This part bolts to the end of a belt axis's rail and holds half of the pulley's bearings; a cap holds the other half. Datum: rail end x = 0, middle y = 0, underside z = 0 (mm).
- Rail 37 wide, with a T-slot 5.3 wide in each side at z 11.5, its mouth left open at the rail's end; M4 threads at y ±5.5, z 24.5 and y ±14.75, z 3.5.
- Pulley axis across, at x 23.5, z 21.5. Pulley 26 diameter, 18.5 wide; bearings 12 x 21 x 5, inner faces at y ±11.
- Belt 15 wide, runs 11.9 above and below the axis.
- Cap screws, M4, at y ±14.75, z 3.5 and 39.5; the lower ones reach the rail.
- Motor housing on either side: 19 spigot, two M4 at 18.5 radius, ±135° from +x.
- Bumpers with 3.5 stems on the rail side, y ±14.75, z 39.5.
- On overrun a belt clamp's nose, 20 wide and 5 high about z 36.6, comes up to 3 past x = 0.
- Belt pull 159 N. 1,600 a year.

The outline and both belt windows run straight along x, so at 1,600 a year I extrude the section in 6063-T6, 37 x 43 mm, saw it and mill the ends. The windows are 17.5 x 5 mm, which leaves the belt 1.25 mm at each edge.

The part ends on the pulley axis, at 23.5 mm, so the finished pulley set is laid in from the open side. Half-round grooves take the bearings behind a lip of 19 mm, which holds them sideways without rings and also centres the motor housing. The grooves have 0.2 mm to spare on each side of a bearing. They are bored together with the cap; two 3 mm dowels, both off centre, let the cap go on only one way.

Two screws sunk inside hold the part to the rail while the cap is off. Each upper hole does two jobs: its split end is threaded for a cap screw, and its rail end takes a bumper's stem. A recess takes the clamp's nose on overrun. At 3 mm deep, just as far as the nose comes, the nose would touch its floor with no gap. I mill it 3.5 mm deep, which leaves 0.5 mm.

CAD program (CadQuery, mm):

```python
"""Pulley housing."""

import math
import cadquery as cq

TAP_DRILL = {3: 2.5, 4: 3.3, 5: 4.2}
DRILL_POINT = 0.3  # height of a 118 degree point, in diameters
LEAD_IN = 0.4  # chamfer at the mouths of the two side openings
RAIL_W = 37
SLOT_Z = 11.5
PORT_Y = 5.5
PORT_Z = 24.5
HOUSING_L, HOUSING_H, HOUSING_EDGE = 23.5, 43, 0.8
AXIS_Z = HOUSING_H / 2
CORNER_Y, CORNER_Z, CORNER_HOLE, CORNER_THREAD = 14.75, 18, 4.3, 11  # four lengthwise screws, about the axis
FLUTE_PITCH, FLUTE_W, FLUTE_DEPTH = 6.5, 3, 0.6
WINDOW_W, WINDOW_H, WINDOW_Z = 17.5, 5, 11.8  # the belt's two ways through, about the axis
POCKET_D, POCKET_W = 28, 19.6  # room for the pulley
OPENING_D = 19
SPLIT_PIN_Y = 3.25
SPLIT_PIN_D = 3
SPLIT_PIN_DEPTH = 5
SPLIT_PIN_TIGHT = SPLIT_PIN_D - 0.01
NOSE_WAY_W, NOSE_WAY_H, NOSE_WAY_DEPTH = 21, 7, 3.5  # room for the belt clamp's nose on overrun, which comes 3 in
MOUNT_R = 18.5
MOUNT_ANGLE = 135
NUT_WAY_L, NUT_WAY_H, NUT_WAY_DEPTH, NUT_WAY_R = 6.5, 7, 5, 2.6
PORT_SEAT_X, PORT_SEAT_D = 5.5, 7.5  # under the heads of the inner screws
BELT_PITCH = 3
BELT_BACK = 0.8
TEETH = 25
PITCH_R = TEETH * BELT_PITCH / (2 * math.pi)
BEARING_D = 21
BEARING_W = 5
BEARING_Y = 11
BEARING_SEAT_D = BEARING_D + 0.01  # H7
SEAT_PLAY = 0.2  # each side of a bearing, for the lengths of pulley and flanges
BELT_TOP = AXIS_Z + PITCH_R + BELT_BACK
CLAMP_LOW = BELT_TOP - 0.1
CLAMP_NOSE_R = 2.5
BELT_PIN_Z = CLAMP_LOW + CLAMP_NOSE_R


def quarters(x, y):
    return [(x, y), (-x, y), (-x, -y), (x, -y)]


def polar(r, angle):
    return r * math.cos(math.radians(angle)), r * math.sin(math.radians(angle))


def drilled(d, depth, y, z):
    """A blind hole from the housing's end inwards, with the drill's point."""
    outline = [(0, 0), (0, d / 2), (-depth, d / 2), (-depth - DRILL_POINT * d, 0)]
    return cq.Workplane("XY", origin=(HOUSING_L, y, z)).polyline(outline).close().revolve(360, (0, 0, 0), (1, 0, 0))


def rounded_ways(points, width, height, radius, length):
    """Lengthwise ways of rounded section, from x = 0."""
    return cq.Workplane("YZ").pushPoints(points).rect(width, height).extrude(length).edges("|X").fillet(radius)


CORNER_SCREWS = [(y, AXIS_Z + z) for y, z in quarters(CORNER_Y, CORNER_Z)]
LOW_SCREWS, HIGH_SCREWS = CORNER_SCREWS[2:], CORNER_SCREWS[:2]
INNER_SCREWS = [(PORT_Y, PORT_Z), (-PORT_Y, PORT_Z)]
MOUNT_HOLES = [polar(MOUNT_R, angle) for angle in (MOUNT_ANGLE, -MOUNT_ANGLE)]
FLUTES = (-FLUTE_PITCH, 0, FLUTE_PITCH)
SPLIT_PINS = [(SPLIT_PIN_Y, AXIS_Z + z) for z in (CORNER_Z, -CORNER_Z)]


def pulley_room():
    """The openings, bearing grooves and pulley pocket, about the pulley's axis."""
    outer = BEARING_Y + BEARING_W + SEAT_PLAY
    half = [(POCKET_D / 2, POCKET_W / 2), (OPENING_D / 2, POCKET_W / 2), (OPENING_D / 2, BEARING_Y - SEAT_PLAY), (BEARING_SEAT_D / 2, BEARING_Y - SEAT_PLAY),
            (BEARING_SEAT_D / 2, outer), (OPENING_D / 2, outer), (OPENING_D / 2, RAIL_W / 2 - LEAD_IN), (OPENING_D / 2 + LEAD_IN, RAIL_W / 2), (0, RAIL_W / 2)]
    return (
        cq.Workplane("XY", origin=(HOUSING_L, 0, AXIS_Z))
        .polyline(half + [(r, -y) for r, y in half[::-1]])
        .close()
        .revolve(360, (0, 0, 0), (0, 1, 0))
    )


windows = [(0, AXIS_Z + WINDOW_Z), (0, AXIS_Z - WINDOW_Z)]
flutes = cq.Workplane("YZ").pushPoints([(y, z) for y in FLUTES for z in (0, HOUSING_H)]).rect(FLUTE_W, 2 * FLUTE_DEPTH).extrude(HOUSING_L)
housing = (
    cq.Workplane("XY")
    .box(HOUSING_L, RAIL_W, HOUSING_H, centered=(False, True, False))
    .edges("|X")
    .chamfer(HOUSING_EDGE)
    .cut(rounded_ways(windows, WINDOW_W, WINDOW_H, 0.8, HOUSING_L))
    .cut(flutes)
    .cut(pulley_room())
)

# upper holes: threads for the cap, and at the far end the bumpers' stems
end = cq.Workplane("YZ", origin=(HOUSING_L, 0, 0))
housing = housing.copyWorkplane(end).pushPoints(HIGH_SCREWS).cboreHole(TAP_DRILL[4], 4, CORNER_THREAD)
housing = housing.copyWorkplane(end).pushPoints(LOW_SCREWS).hole(CORNER_HOLE)
housing = housing.copyWorkplane(end).pushPoints(INNER_SCREWS).cboreHole(CORNER_HOLE, PORT_SEAT_D, HOUSING_L - PORT_SEAT_X)

side = cq.Workplane("XZ", origin=(HOUSING_L, -RAIL_W / 2, AXIS_Z))
housing = housing.copyWorkplane(side).pushPoints(MOUNT_HOLES).hole(4)

for y, z in SPLIT_PINS:
    housing = housing.cut(drilled(SPLIT_PIN_TIGHT, SPLIT_PIN_DEPTH, y, z))

housing = housing.cut(rounded_ways([(0, BELT_PIN_Z)], NOSE_WAY_W, NOSE_WAY_H, NUT_WAY_R, NOSE_WAY_DEPTH))

# notches that open the ends of the T-slots
notches = [(RAIL_W / 2, SLOT_Z), (-RAIL_W / 2, SLOT_Z)]
housing = housing.cut(rounded_ways(notches, 2 * NUT_WAY_DEPTH, NUT_WAY_H, NUT_WAY_R, NUT_WAY_L))

result = housing
```
